An encoder ring, 55 x 75 x 10 mm with six M3 screws on 65 mm, has to ride on the tail of a rotary table's shaft and run true to a few microns. Lengths run back from the rear face of the brake's hub, 31 mm across, which this part butts against.

The shaft is 20 mm, ends at 13 mm, and has a 6 mm key that stands 12.5 mm from the axis. A fixed dust shield surrounds it with a 32.6 mm hole from 0.5 to 6.5 mm, then a 74 mm recess to 9 mm. The ring's front face belongs at 12.25 mm. An M8 end screw with a 28 mm washer clamps the whole row with 12.5 kN; the brake may jerk it with 9 N m, and the ring must not shift. Dry, 200 a year.

A key alone has play, and play here is an angle error. The hub is therefore clamped endwise: 12.5 kN at a friction of 0.1 and 12 mm radius holds 15 N m at the washer's face, above the brake's 9. The key, in a broached keyway, is the backup.

For that clamping the bore is 14 mm deep and the shaft ends 1 mm inside it, so the washer bears on the hub. The 32 mm neck runs through the dust shield with 0.3 mm all round. Behind it a 73 mm flange, 5 mm thick, carries the ring's six M3 threads.

The ring's seat is 54.7 mm, 0.3 mm under its bore, so the ring can be trued on the finished table before its screws are tightened. A 44 mm hollow gives room for washer and screw.

Stainless 303 turns cleanly and doesn't rust beside the optics. Bore and ring seat are turned in one chucking.

CAD program (CadQuery, mm):

```python
"""Encoder hub."""

import cadquery as cq

LEAD_IN = 0.5
SETTING_PLAY = 0.3  # comes off the pilots of pieces that are trued before their screws are tightened

COVER_T = 40
STATOR_L = 76
TAIL_W = 12
WAVE_H = 1
TAIL_FLOAT = 0.5
SHOULDER_L = 16
STATOR_Y = COVER_T + SHOULDER_L
CARRIER_BOSS = 6
CARRIER_RIM = 8
CARRIER_LIP = 2
CARRIER_Y = STATOR_Y + STATOR_L - CARRIER_BOSS
TAIL_Y = CARRIER_Y + CARRIER_LIP + WAVE_H
BRAKE_L = 24
BRAKE_HUB_L = BRAKE_L + 2 * TAIL_FLOAT
SCALE_BORE = 55
SCALE_W = 10
SCALE_PCD = 65
HEAD_W = 16.5
BRACKET_L = 35
BRACKET_Y = CARRIER_Y + CARRIER_BOSS + CARRIER_RIM
BRACKET_END = BRACKET_Y + BRACKET_L
HUB_Y, HUB_NECK_D, HUB_D, HUB_FLANGE, HUB_FLOOR, HUB_HOLLOW_D = TAIL_Y + TAIL_W + BRAKE_HUB_L, 32, 73, 5, 14, 44
HUB_SEAT = BRACKET_END + (HEAD_W - SCALE_W) / 2 - HUB_Y  # ring and read head share their middle plane
HUB_NECK, HUB_L = HUB_SEAT - HUB_FLANGE, HUB_SEAT + SCALE_W
HUB_PILOT_D = SCALE_BORE - SETTING_PLAY
KEYED_D = 20
KEY_W = 6
KEYWAY_TOP = 12.8

# (radius, y) outlines, with a lead-in on every proud corner
HUB_OUTSIDE = [
    (HUB_NECK_D / 2 - LEAD_IN, 0),
    (HUB_NECK_D / 2, LEAD_IN),
    (HUB_NECK_D / 2, HUB_NECK),
    (HUB_D / 2 - LEAD_IN, HUB_NECK),
    (HUB_D / 2, HUB_NECK + LEAD_IN),
    (HUB_D / 2, HUB_SEAT - LEAD_IN),
    (HUB_D / 2 - LEAD_IN, HUB_SEAT),
    (HUB_PILOT_D / 2, HUB_SEAT),
    (HUB_PILOT_D / 2, HUB_L - LEAD_IN),
    (HUB_PILOT_D / 2 - LEAD_IN, HUB_L),
]
HUB_INSIDE = [
    (KEYED_D / 2 + LEAD_IN, 0),
    (KEYED_D / 2, LEAD_IN),
    (KEYED_D / 2, HUB_FLOOR - LEAD_IN),
    (KEYED_D / 2 + LEAD_IN, HUB_FLOOR),
    (HUB_HOLLOW_D / 2, HUB_FLOOR),
    (HUB_HOLLOW_D / 2, HUB_L - LEAD_IN),
    (HUB_HOLLOW_D / 2 + LEAD_IN, HUB_L),
]

keyway = cq.Workplane("XY").box(KEY_W, HUB_FLOOR, KEYWAY_TOP, centered=(True, False, False))

scale_holes = (
    cq.Workplane("XZ", origin=(0, HUB_SEAT, 0))
    .polarArray(SCALE_PCD / 2, 0, 360, 6)
    .circle(3 / 2)
    .extrude(HUB_SEAT - HUB_NECK)
)

hub = (
    cq.Workplane("XY")
    .polyline(HUB_OUTSIDE + HUB_INSIDE[::-1])
    .close()
    .revolve(360, (0, 0, 0), (0, 1, 0))
    .cut(keyway)
    .cut(scale_holes)
)

result = hub
```
